- Two legs of a small walking robot hang from servos. This part guides a pin under each leg and so relieves the servo shafts.
- Datum: midway between the pins; y to the rear, heights from the floor.
- Pins: 2.5 mm steel at x = ±40.5, y = 0, ending 46.9 mm up. Their pitch may be off by a few tenths.
- Fixing faces: two lugs, undersides 50 mm up, each 15 x 6 mm, centred at x = ±44, y = 17; M2 screws with 6 mm washers.
- Each leg is 6 mm thick and swings 25° either way from straight outboard. From 4.3 mm outboard of its pin it reaches below 50 mm; nearer the pin it ends at 50.9.
- Load: 16 N sideways at a pin.
- Must be removable and let the legs be seen. Dry, unlubricated; 40 a year.

Binding is the first risk, since the pins' pitch isn't exact. The bearings are therefore reamed to 2.8 mm for the 2.5 mm pins, and the screw holes are 3.4 mm, so that the bar settles on the pins before it is tightened.

It is laser-cut from clear 3 mm acrylic, with the bearings finished in a jig. Hung under the lugs, it fills heights 47 to 50, just within the pins' reach. A knock presses the bearing with 16 / (2.5 x 2.6) = 2.5 MPa, so no bush is needed.

The swinging legs shape the ends. The eye round each pin has a radius of 3.5 mm, 0.8 less than the leg's nearest part. From eye to screw tab the outer edge runs straight between the two centres, which leaves about 1.7 mm beside a leg swung fully back.

A 7 mm wide spine, 9 mm behind the pins, joins the two ends. Each end is a filled triangle, stiff in its plane.

The part in FreeCAD (millimetres):

```python
"""Hip bar. Steadies the pins under both legs of a pair, and shares the legs' leverage with the servos' bushes.

z = 0 is its underside, 47 mm above the floor.
"""

import FreeCAD as App
import Part
from FreeCAD import Vector

THIN, THICK = 3, 6  # cast acrylic sheet
M2_LOOSE = 3.4
LEAD_IN = 0.4
HIP_X = 40.5
RIB_Y = 14  # front face of the lugs, from the pins
RIB_W = 103
LUG_W = 15
LUG_X = (RIB_W - LUG_W) / 2
PIN_D = 2.5
BEARING_D = PIN_D + 0.3
BAR_W, BAR_SHIFT, BAR_ARM, BAR_TAB = 7, 9, 16, 10
BAR_SCREW_Y = RIB_Y + THICK / 2


def arm(root, end):
    """A strip from root, with a round end."""
    along = (end - root).normalize() * (BAR_W / 2)
    across = Vector(-along.y, along.x, 0)
    sides = Part.makePolygon([end + across, root + across, root - across, end - across])
    tip = Part.Arc(end - across, end + along, end + across).toShape()
    return Part.Face(Part.Wire(sides.Edges + [tip])).extrude(Vector(0, 0, THIN))


fork = HIP_X - BAR_ARM
root, eye, tab = Vector(-fork, BAR_SHIFT, 0), Vector(-HIP_X, 0, 0), Vector(-LUG_X, BAR_SCREW_Y, 0)
web = Part.Face(Part.makePolygon([root, eye, tab, root])).extrude(Vector(0, 0, THIN))
left = [web, arm(root, eye), arm(root, tab), Part.makeCylinder(BAR_TAB / 2, THIN, tab)]
right = [part.mirror(Vector(0, 0, 0), Vector(1, 0, 0)) for part in left]

bar = Part.makeBox(2 * fork, BAR_W, THIN, Vector(-fork, BAR_SHIFT - BAR_W / 2, 0))
bar = bar.multiFuse(left + right).removeSplitter()

for side in (-1, 1):
    bar = bar.cut(Part.makeCylinder(BEARING_D / 2, THIN + 2, Vector(side * HIP_X, 0, -1)))
    bar = bar.cut(Part.makeCone(BEARING_D / 2, BEARING_D / 2 + LEAD_IN, LEAD_IN, Vector(side * HIP_X, 0, THIN - LEAD_IN)))
    # the bar settles on the pins before it is tightened
    bar = bar.cut(Part.makeCylinder(M2_LOOSE / 2, THIN + 2, Vector(side * LUG_X, BAR_SCREW_Y, -1)))

result = bar
Part.show(result)
```
